Floor and rear wall of an earthed RF box of 6.3 kg. Datum: x centre, y from the front, z from the chamber plate (mm).

- Chamber: M5 threads at x ±117, y 18 and 277; flat contact.
- U-shaped cover: inside faces x ±108 and z 138, lower edges at z 2, rear end y 300. M3 screws each side at z 11, y 35 to 235 every 50, and at y 289, z 45 and 115; on top at x -40 and -15, y 277.
- M3 screws up into inner brackets: y 219, x ±30 and ±90; y 177, x 18, 48, 78; x 85, y 24 and 40.
- Rear: N socket at x 80, z 111, body 15, M3 on 18.26 square. Electronics tray 120 wide passes at x -36, z 11 to 55; M3 screws hold its face at x -90, -36 and 18, z 62.
- Sensor board inside the rear wall: M3 standoffs at x 39, z 98.5 and 123.5, and at x 95, z 124; trimmers reached from outside at x 53 and 61, z 124. Its shield: M4 screws through the wall at x 26 and 97, z 111.
- Earth tab, left: M4 at y 102 and 118, z 11.
- Door gasket, 3 thick and 184 long, squeezed to 2 from y 0.
- 200 a year.

The base must lie flat on the chamber, conduct, and carry everything inside. One piece of 2 mm 5052 sheet, laser cut and bent, makes floor and rear wall without a seam between them.

- Four ears widen the floor to 248 mm, so the bolts stand outside the cover.
- Side flanges 18 mm high run between the ears and take the cover's lower screws.
- The rear wall has 18 mm side flanges and a 30 mm top ledge for the other cover screws. The side flanges stop at z 122, so the cover can spring over the wall.
- Screws from below are countersunk. The sinks are 1.45 mm deep, within the sheet, and the underside stays flat.
- Holes of 4.2 mm take M3 clinch nuts, because 2 mm of sheet holds only four M3 threads.
- The front edge is cut back 2 mm over 186 mm, which sets the gasket's squeeze.
- The tray's window is 122 x 44 mm.

CAD program (build123d, mm):

```python
"""Base."""

from build123d import *

WIDTH, LENGTH, HEIGHT = 220, 300, 140
SHEET = 2
GAP = 0.5  # between flanges that meet at a corner
SIDE = WIDTH / 2
INNER_X = SIDE - SHEET
INNER_Z = HEIGHT - SHEET
WALL_X = INNER_X - 2 * SHEET  # flat of the rear wall
FLANGE, FLANGE_HOLE = 18, 11
EAR_OUT, EAR_LONG, EAR_RADIUS, EAR_HOLE = 14, 28, 6, 18
BASE_END = LENGTH - 2 * SHEET
EAR_BOLTS = [(s * (SIDE + EAR_OUT / 2), y) for s in (-1, 1) for y in (EAR_HOLE, BASE_END - 1 - EAR_HOLE)]
M3_CLEAR = 3.4
M4_CLEAR = 4.5
M5_CLEAR = 5.5
SINK = 6.3
CLINCH = {3: (4.2, 6.3, 1.5), 4: (5.4, 7.9, 2), 5: (6.4, 8.7, 2)}  # thread: shank, body, height
PARTITION_Y = 230  # rear face of the inner bracket screwed down at y 219
SEAM_Y, REAR_SEAM_Y, REAR_LEDGE = PARTITION_Y - FLANGE_HOLE, 277, 30
BASE_SEAM = [(y, FLANGE_HOLE) for y in range(35, 236, 50)]  # (y, z)
SEAM_HEIGHTS = (45, 115)
REAR_TOP = [(-40, REAR_SEAM_Y), (-15, REAR_SEAM_Y)]
TAB_Y = 110
TAB_SCREWS = [(TAB_Y + y, FLANGE_HOLE) for y in (-8, 8)]
GASKET_LONG = 184
GASKET_ROOM = 2
SWITCH_X = 80
SWITCH_Y = 12
LOAD = (48, 40)
MOUNT_Y = 166  # front face of the inner bracket screwed down at y 177
INPUT = (80, 111)
N_PITCH = 18.26
CONTROL_SIZE = (120, 62)
CONTROL_X = -36
HATCH_Z = (11, 55)
HATCH_SCREWS = [(CONTROL_X + x, HATCH_Z[1] + 7) for x in (-54, 0, 54)]
SENSOR_HOLES = [(-41, 12.5), (-41, -12.5), (15, 13)]
TRIMMERS = [(-27, 13), (-19, 13)]
SHIELD_AT = (INPUT[0] - 18.5, INPUT[1])
SHIELD_SCREWS = [(SHIELD_AT[0] + s * 35.5, SHIELD_AT[1]) for s in (-1, 1)]
DOWN = (180, 0, 0)


def square(centre, pitch):
    return [(centre[0] + s * pitch / 2, centre[1] + t * pitch / 2) for t in (-1, 1) for s in (-1, 1)]


PARTITION_FEET = [(x, SEAM_Y) for x in (-90, -30, 30, 90)]
LOAD_FEET = [(LOAD[0] + x, MOUNT_Y + FLANGE_HOLE) for x in (-30, 0, 30)]
SWITCH_FEET = [(SWITCH_X + 5, SWITCH_Y + y) for y in (12, 28)]
SENSOR_SCREWS = [(INPUT[0] + x, INPUT[1] + z) for x, z in SENSOR_HOLES]


def at_x(x):
    """A plane across x; its coordinates are (y, z)."""
    return Plane.YZ.offset(x)


def at_y(y):
    """A plane across y that faces the front; its coordinates are (x, z)."""
    return Plane.XZ.offset(-y)


def at_z(z):
    return Plane.XY.offset(z)


def folded(across, span, corners, thick=SHEET):
    """Sheet folded round the given outside corners, anticlockwise, over a span along the bends."""
    start, end = across(span[0]), across(span[1])
    points, here = [Vector(corner) for corner in corners], corners[0]
    with BuildPart() as sheet:
        with BuildSketch(start):
            with BuildLine():
                for before, corner, after in zip(points, points[1:], points[2:]):
                    leg = Line(here, corner + (before - corner).normalized() * 2 * thick)
                    here = corner + (after - corner).normalized() * 2 * thick
                    TangentArc(leg @ 1, here, tangent=leg % 1)
                Line(here, points[-1])
                offset(amount=thick, side=Side.LEFT)
            make_face()
        extrude(amount=span[1] - span[0], dir=end.origin - start.origin)
    return sheet.part


def punches(plane, centres, diameter, reach=SHEET):
    """Round holes through a sheet that has one face on the plane."""
    with BuildPart() as tools:
        with BuildSketch(plane), Locations(*centres):
            Circle(diameter / 2)
        extrude(amount=reach, both=True)
    return tools.part


def wall_flanges(y, foot, ledge):
    """The side and top flanges of a cross wall whose rear face is at y."""
    with BuildPart() as flanges:
        top = SEAM_HEIGHTS[1] + 7  # above this the cover is free to spring over the wall
        add(folded(at_z, (foot, top), [(INNER_X, y - FLANGE), (INNER_X, y), (-INNER_X, y), (-INNER_X, y - FLANGE)]))
        add(folded(at_x, (GAP - WALL_X, WALL_X - GAP), [(y, foot), (y, INNER_Z), (y - ledge, INNER_Z)]))
        add(punches(at_x(0), [(y - FLANGE_HOLE, z) for z in SEAM_HEIGHTS], CLINCH[3][0], SIDE), mode=Mode.SUBTRACT)
    return flanges.part


with BuildPart() as base:
    with BuildSketch():
        Rectangle(2 * (WALL_X - 1), BASE_END, align=(Align.CENTER, Align.MIN))
        with Locations((0, EAR_LONG / 2), (0, BASE_END - 1 - EAR_LONG / 2)):
            RectangleRounded(WIDTH + 2 * EAR_OUT, EAR_LONG, EAR_RADIUS)
        with Locations(*EAR_BOLTS):
            Circle(M5_CLEAR / 2, mode=Mode.SUBTRACT)  # chamber bolts
        Rectangle(GASKET_LONG + 2, 2 * GASKET_ROOM, mode=Mode.SUBTRACT)
    extrude(amount=SHEET)
    between_ears = (EAR_LONG + SHEET, BASE_END - 1 - EAR_LONG - SHEET)
    add(folded(at_y, between_ears, [(-INNER_X, FLANGE), (-INNER_X, 0), (INNER_X, 0), (INNER_X, FLANGE)]))
    add(folded(at_x, (1 - WALL_X, WALL_X - 1), [(BASE_END - 5, 0), (LENGTH, 0), (LENGTH, FLANGE)]))
    add(wall_flanges(LENGTH, 2 * SHEET + 1, REAR_LEDGE))
    add(punches(at_x(0), BASE_SEAM, CLINCH[3][0], SIDE), mode=Mode.SUBTRACT)
    add(punches(at_x(-INNER_X), TAB_SCREWS, CLINCH[4][0]), mode=Mode.SUBTRACT)
    add(punches(at_z(INNER_Z), REAR_TOP, CLINCH[3][0]), mode=Mode.SUBTRACT)
    with Locations(*[Location(p, DOWN) for p in PARTITION_FEET + LOAD_FEET + SWITCH_FEET]):
        CounterSinkHole(M3_CLEAR / 2, SINK / 2, SHEET, 90)
    with BuildSketch(at_y(LENGTH)):  # openings and holes of the rear wall
        with Locations(INPUT):
            Circle(8)
        with Locations(*square(INPUT, N_PITCH), *SENSOR_SCREWS, *HATCH_SCREWS):
            Circle(CLINCH[3][0] / 2)
        with Locations(*SHIELD_SCREWS, *[(INPUT[0] + x, INPUT[1] + z) for x, z in TRIMMERS]):
            Circle(M4_CLEAR / 2)
        with Locations((CONTROL_X, sum(HATCH_Z) / 2)):
            RectangleRounded(CONTROL_SIZE[0] + 2, HATCH_Z[1] - HATCH_Z[0], 1)
    extrude(amount=SHEET, mode=Mode.SUBTRACT)

result = base.part
```
